A chair back is set for height by lifting it: it clicks up in steps, and lifted past the top it drops to the bottom and starts again. Design the toothed plate, fixed to the back's plywood board, 2,000 a year.

Seen from behind, from the catch's pivot with the back at its lowest (x right, y up):
- Nine positions, 12.7 mm apart.
- Catch: 2.28 mm thick, fixed to the bar, 40 mm from pivot to tip, leaning 24 degrees to the right and sprung that way. Its heel's lowest point is at (9.5, -6.5). Pushed up there, the catch tips left past centre and stays. Its spring lies in the same gap between board and bar, hooked into the bar at (0, -27).
- Bar: 70 mm wide, centred on x = 5, sliding on the plate's rear face between two plastic tracks, each 22.6 mm wide.
- Four M6 screws hold tracks and plate, at x = -41.7 and 51.7, y = 38 and -142.
- With the back raised, the bar's top edge presses on the plate with up to 2.2 kN.

All the ratchet's work is done by the edge of one window, so the plate is a flat laser-cut blank of 4.76 mm S355. The catch, at 2.28 mm, lies within its thickness and leaves the rear face free for the bar.

Nine teeth, 5.5 mm deep, run down the window's right side. Their faces are square to the catch's 24 degree lean, so the back's weight pushes straight through the pivot and can't throw the catch out. Below the last tooth a ledge juts in at y = -109.1. After 101.6 mm of lift it is 1 mm short of the heel, so a little more lift tips the catch over and the back slides down. A sloping edge at the window's head then pushes the catch back into the teeth. The window runs on 32 mm below the ledge, so that its foot stays clear of the catch's spring when the back is lifted.

The outline, 116 × 212 mm, covers both tracks and all four screws. The bar bears on the metal beside the window, which spreads the 2.2 kN into the board. The finish is zinc, because the bar would rub paint off.

CAD program (CadQuery, mm):

```python
"""Ratchet plate. The teeth's faces are square to the catch. A step below them tips the catch over, a ramp at the window's head tips it back.

Seen from behind, with the origin at the plate's centre, on the face that meets the board, and z rearward. With the back at its lowest, the catch's pivot is at (-5, 52).
CATCH_AT and GUIDE_Z count from the middle of the board's foot."""

import cadquery as cq
from math import cos, radians, tan

THICK_PLATE = 4.76
GUIDE_W = 116
GUIDE_L = 212
GUIDE_Z = 144
TRACK_W = 22.6
GUIDE_BOLTS = [(x * (GUIDE_W - TRACK_W) / 2, z) for z in (-90, 90) for x in (-1, 1)]
CATCH_AT = (-5, 196)
CATCH_L = 40
CATCH_LEAN = 24
TOOTH_PITCH, TEETH, TOOTH_TIP, TOOTH_ROOT = 12.7, 9, 14, 19.5
M6_CLEAR = 6.6


def slope(length, angle):
    return length * tan(radians(angle))


def face(x):
    return CATCH_L / cos(radians(CATCH_LEAN)) - slope(x, CATCH_LEAN)


step, side = -(TEETH - 1) * TOOTH_PITCH - 7.5, -12.5
teeth = [corner for i in range(TEETH) for corner in ((TOOTH_ROOT, face(TOOTH_ROOT) - i * TOOTH_PITCH), (TOOTH_ROOT, face(TOOTH_ROOT) - i * TOOTH_PITCH - 0.5),
                                                     (TOOTH_TIP, face(TOOTH_TIP) - (i + 1) * TOOTH_PITCH))]

window = (
    cq.Workplane("XY", origin=(CATCH_AT[0], CATCH_AT[1] - GUIDE_Z, 0))
    .polyline([(side, 20.6), (2, face(2)), *teeth, (TOOTH_TIP, step), (8, step), (8, step - 32), (side, step - 32)])
    .close()
    .extrude(THICK_PLATE)
    .edges("|Z").edges("<Y")
    .fillet(3)
)

plate = (
    cq.Workplane("XY")
    .box(GUIDE_W, GUIDE_L, THICK_PLATE, centered=(True, True, False))
    .edges("|Z")
    .fillet(6)
    .faces(">Z")
    .workplane(origin=(0, 0, 0))
    .pushPoints(GUIDE_BOLTS)
    .hole(M6_CLEAR)
    .cut(window)
)

result = plate
```
